- Clamping ring that seals and holds a dispenser's discharge tube in its valve body.
- Datum: the mouth of the valve body's nipple.
- Nipple: conical seat, 9 mm across at the mouth and 6.8 mm at 3.5 mm deep, where a shoulder begins.
- Tube: FEP, 6 mm outside with a 1 mm wall, running straight through the ring. The ring is slid on by hand before the tube goes in.
- Nut: M12 × 1 on the nipple, with a flat inner face and a 6.3 mm hole. Its face must meet the ring before it reaches the nipple.
- Liquid at up to 2 bar, which pushes the tube out with 0.2 × 28 = 6 N.
- Mineral acids and common solvents at 15 to 40 °C; repeated steam at 121 °C.
- 20,000 a year.

Tightening the nut has to squeeze the ring onto the tube, so the ring is a wedge. Its cone has the nipple's own slope, 1.1 mm of radius in 3.5 mm, and seats along its whole length.

The cone stops 0.5 mm short of the shoulder in the nipple. That leaves travel for tightening: 0.5 × 1.1 / 3.5 = 0.16 mm of radius. A ring of full depth would bottom before it gripped. At its thin end the wall is 0.6 mm, so it closes easily onto the FEP.

Behind the cone a rim 9 mm across stands 1.5 mm out of the nipple, where the nut's flat face presses it.

The bore is 5.95 mm, a light grip on the 6 mm tube, so the ring stays put during assembly. Its back edge is flared by 0.3 mm a side to start it over the tube.

ETFE is moulded here. It stands the liquids and steam, and is stiffer than the FEP it has to squeeze.

The model, in build123d:

```python
"""Ferrule. Origin on the nipple's mouth. It is pushed on the tube back first; the tube nut then wedges its cone."""

from build123d import *

SNUG = 0.05  # on the diameter, in what fingers push home
TUBE_D = 6
FERRULE_D, FERRULE_IN, FERRULE_L = 9, 3.5, 5


def spin(*points, on=Plane.XZ, mode=Mode.ADD):
    """Revolves an (r, z) profile about the plane's upright axis; a third figure rounds that corner."""
    with BuildSketch(on) as profile:
        Polygon(*[p[:2] for p in points], align=None)
        for r, z, radius in (p for p in points if len(p) == 3):
            fillet(profile.vertices().sort_by_distance((r, z, 0))[0], radius)
    return revolve(profile.sketch, Axis(on.origin, on.y_dir), mode=mode)


r = (TUBE_D - SNUG) / 2
cone = (FERRULE_D - TUBE_D - 0.8) / 2 / FERRULE_IN
with BuildPart() as ferrule:
    spin((r, 0.5 - FERRULE_IN), (FERRULE_D / 2 - cone * (FERRULE_IN - 0.5), 0.5 - FERRULE_IN), (FERRULE_D / 2, 0),
         (FERRULE_D / 2, FERRULE_L - FERRULE_IN), (r + 0.3, FERRULE_L - FERRULE_IN), (r, FERRULE_L - FERRULE_IN - 0.8))

result = ferrule.part
```
